When a vise handle is let go, it drops through the screw's head and its end ball hits the steel. We want a soft ring on the bar at each end to take that knock.

The bar is 11 mm in diameter and its balls are 16 mm across. The head is 27 mm in diameter, with an 11.5 mm hole for the bar. The handle weighs about 0.15 kg and falls about 130 mm. The ring must stay near its ball by itself, with nothing to fix it, and may take no more than 10 mm of the bar's length, since that shortens the lever.

Both rings are held in a jig while the bar is pushed through them, before its second ball is formed. Oil and grease are everywhere. Two per vise, 10,000 a year.

The knock is small: 0.15 kg falling 130 mm is about 0.2 J. A plain rubber ring can take it, and the oil decides the grade, NBR.

The bore is 10.6 mm, 0.4 mm under the bar, so the ring grips by its own stretch and needs no groove or glue. It can still be pushed along the bar in the jig. The outside is 19 mm, wider than the 16 mm ball and the 11.5 mm hole, so rubber always lies between ball and head. A length of 6.5 mm gives it some depth to squeeze and costs little of the lever.

The section is even and has no undercut, so it is compression moulded, with the mould parted at the upper face.

The part in OpenSCAD (millimetres):

```openscad
// Buffer.

$fn = 96;

HANDLE_D = 11;
BUFFER_D = 19;
BUFFER_L = 6.5;
BUFFER_BORE = HANDLE_D - 0.4;

eps = 0.01;

difference() {
    cylinder(d = BUFFER_D, h = BUFFER_L);
    translate([0, 0, -eps])
        cylinder(d = BUFFER_BORE, h = BUFFER_L + 2 * eps);
}
```
